This is the hinge pin for the index and middle fingers of a prosthetic hand; 40 are needed a year. Measured from the joint's middle, it passes through two ball bearings of 3 mm bore centred at about ±4.4 mm, a loose sleeve between them, and two plastic fork cheeks reaching from about ±6 mm to ±9.4 mm, reamed to 2.99 mm. The finger turns through 90° and loads the pin with up to 100 N, the 87.5 N of its tendon plus the fingertip's push. The pin goes in from one flank only, must not stand out of the skin, must not creep out in daily wear, and has to come out again from that same flank for service.

Each bearing passes on half of 100 N about 3 mm from the middle of its cheek. That bends a 3 mm pin with some 155 N mm, or about 60 MPa, which is little for 420 stainless. Ground bar of that diameter suits the bearings as bought, so the work is cutting to length and finishing the ends.

At 18 mm the pin ends 0.4 mm or more below the skin on each side. The leading end has a 0.3 mm chamfer to find the bearings and the far cheek. The other end is knurled and bites into the near cheek, so nothing stands outside to hold it. A plain pin has only 0.01 mm of interference in the plastic, too little to trust against creeping out. So the last 1.6 mm at that end has a straight knurl of 18 ridges, 3.1 mm over them, which bite 0.055 mm deep into the wall of the reamed hole.

Since the pin can't be pushed out from behind, the knurled end has an M1.6 thread, 3 mm deep in a 4 mm drilled hole. A screw in it draws the pin.

The model, in CadQuery:

```python
"""Joint pin 18. Its knurled end is at z = 0, 9 mm from the joint's middle, and its leading end at z = 18."""

import cadquery as cq

LEAD_IN = 0.3
PIN_D = 3
KNURL_D, KNURL_L, KNURL_RIDGES, RIDGE_R = 3.1, 1.6, 18, 0.2  # a straight knurl, measured over its ridges; each is the corner of a square with this radius
PULL_TAP, PULL_L, PULL_DRILL, PULL_DRILL_L = 1.6, 3, 1.25, 4  # the tapped hole in the knurled end, by which the pin is drawn out
length = 18

pin = cq.Workplane("XY").circle(PIN_D / 2).extrude(length).faces(">Z").edges().chamfer(LEAD_IN)

# the knurl bites into the near cheek
knurl = (
    cq.Workplane("XY")
    .polarArray(KNURL_D / 2 - RIDGE_R, 0, 360, KNURL_RIDGES)
    .polygon(4, 2 * RIDGE_R)
    .extrude(KNURL_L)
)
pin = pin.union(knurl)

pin = pin.cut(cq.Workplane("XY").circle(PULL_TAP / 2).extrude(PULL_L))
pin = pin.cut(cq.Workplane("XY").circle(PULL_DRILL / 2).extrude(PULL_DRILL_L))

result = pin
```
